Design the adapter between a gripper's valve block and its soft suction cup. The datum is the block's flat underside, with the origin on its 8 mm vacuum port. The block is 69 x 36 mm, from x = −32.5 to +36.5 mm, and its corners are rounded to a 78 x 58 mm oval. It has four M4 threads, 7.5 mm deep, at (±26, ±10) mm, and two 4 mm dowels standing 5 mm out at x = −26 and +27 mm. The port must be sealed at this joint.

Below sits the cup: an oval silicone roof, 85 x 65 mm and 2 mm thick, with a 36 mm hole and a sealing bead, 0.6 mm high, on a 41 mm circle. A plastic insert, 3 mm thick, clamps the roof from inside with M4 screws at (±11, ±8) mm. It must not crush the silicone.

The pack pulls down with 80 N, and vacuum reaches 85%. Yearly need: 500.

No screw hole may open a path into the vacuum, and that sets the thickness. The insert's M4 threads are blind; with their drill points they end about 1.1 mm below the top of a 10 mm plate. The block's screws go in from below through 4.5 mm deep counterbores. These start 23.9 mm from the centre, outside the cup's bead, which ends at 21.5 mm.

A boss of 35.6 mm, 2 mm high, centres the cup's hole. The insert stops on it, so only the bead is squeezed, by 0.6 of 2.6 mm. On top, a groove 1.15 mm deep takes a 1.5 mm O-ring round the port.

I mill it from aluminium 6061-T6 and anodise it. The oval is 82 x 62 mm, and a 2 mm chamfer brings its top edge to the 78 x 58 mm oval of the block's corners. The dowel holes are 4.03 mm wide, a sliding fit.

The model, in CadQuery:

```python
"""Cup plate. z = 0 is its underside, on the port's axis; the block's underside, the brief's datum, is at z = 10."""

import math
import cadquery as cq

EDGE = 0.3  # broken edges and lead-ins
REAMER_CLEAR = 0.6  # a drill goes this far past its reamer
M4_PITCH = 0.7
M4_CLEAR = 4.5
ROOF, ROOF_HOLE = 2, 36  # the roof that the insert clamps
INSERT_SCREW_AT = (11, 8)  # oblong, so that insert and cup go on only along the plate's oval
PLATE, PLATE_T, PLATE_CHAMFER = (41, 31), 10, 2
PLATE_BOSS = ROOF_HOLE - 0.4  # centres the cup and stops the insert
PLATE_SCREW_AT = (26, 10)
PLATE_CBORE, PLATE_CBORE_DEPTH = 8, 4.5
INSERT_TAP = 8.5
DOWEL_AT, DOWEL_D, DOWEL_L = (-26, 27), 4, 10  # unevenly spaced, so the block fits one way only
FACE_GROOVE = (12.8, 17, 1.15)
BLOCK_OVAL = (PLATE[0] - PLATE_CHAMFER, PLATE[1] - PLATE_CHAMFER)  # its corners follow the plate's top edge
VACUUM_D = 8
DOWEL_DEPTH = DOWEL_L / 2 + 0.5
DOWEL_SLIP = DOWEL_D + 0.03


def cone(d, angle=118):
    """Length of a drill's point."""
    return d / 2 / math.tan(math.radians(angle / 2))


def drilling(*steps, mouth=EDGE):
    """A hole from z = 0 downward, by its (diameter, depth) steps."""
    corners, top = [(steps[0][0] + 2 * mouth, 0)], mouth
    for d, depth in steps:
        corners += [(d, -top), (d, -depth)]
        top = depth
    corners = [(0, 0), *dict.fromkeys(corners), (0, -depth - cone(d))]
    return (
        cq.Workplane("XZ")
        .polyline([(d / 2, z) for d, z in corners])
        .close()
        .revolve(360, (0, 0, 0), (0, 1, 0))
    )


def tapped(d, pitch, depth):
    """A blind tapped hole, drilled two pitches past its thread."""
    return drilling((d, depth), (round(d - pitch, 1), depth + 2 * pitch), mouth=0)


def four(x, y):
    return [(sx * x, sy * y) for sx, sy in ((1, 1), (-1, 1), (-1, -1), (1, -1))]


PLATE_SCREWS = four(*PLATE_SCREW_AT)
INSERT_SCREWS = four(*INSERT_SCREW_AT)
DOWELS = [(x, 0) for x in DOWEL_AT]

top_face = cq.Workplane("XY", origin=(0, 0, PLATE_T))
underside = cq.Workplane(cq.Plane(origin=(0, 0, 0), xDir=(1, 0, 0), normal=(0, 0, -1)))

boss = (
    cq.Workplane("XY", origin=(0, 0, -ROOF))
    .circle(PLATE_BOSS / 2)
    .extrude(ROOF)
    .faces("<Z")
    .chamfer(EDGE)
)

plate = (
    cq.Workplane("XY")
    .ellipse(PLATE[0] - EDGE, PLATE[1] - EDGE)
    .workplane(offset=EDGE)
    .ellipse(*PLATE)
    .workplane(offset=PLATE_T - PLATE_CHAMFER - EDGE)
    .ellipse(*PLATE)
    .workplane(offset=PLATE_CHAMFER)
    .ellipse(*BLOCK_OVAL)
    .loft(ruled=True)
    .union(boss)
)

plate = (
    plate.copyWorkplane(top_face)
    .hole(VACUUM_D)
    .copyWorkplane(top_face)
    .circle(FACE_GROOVE[1] / 2)
    .circle(FACE_GROOVE[0] / 2)
    .cutBlind(-FACE_GROOVE[2])
    .copyWorkplane(underside)
    .pushPoints(PLATE_SCREWS)
    .cboreHole(M4_CLEAR, PLATE_CBORE, PLATE_CBORE_DEPTH)
)

insert_hole = tapped(4, M4_PITCH, INSERT_TAP).rotate((0, 0, 0), (1, 0, 0), 180)
for x, y in INSERT_SCREWS:
    plate = plate.cut(insert_hole.translate((x, y, -ROOF)))

dowel_hole = drilling((DOWEL_SLIP, DOWEL_DEPTH), (DOWEL_D - 0.2, DOWEL_DEPTH + REAMER_CLEAR))
for x, y in DOWELS:
    plate = plate.cut(dowel_hole.translate((x, y, PLATE_T)))

result = plate
```
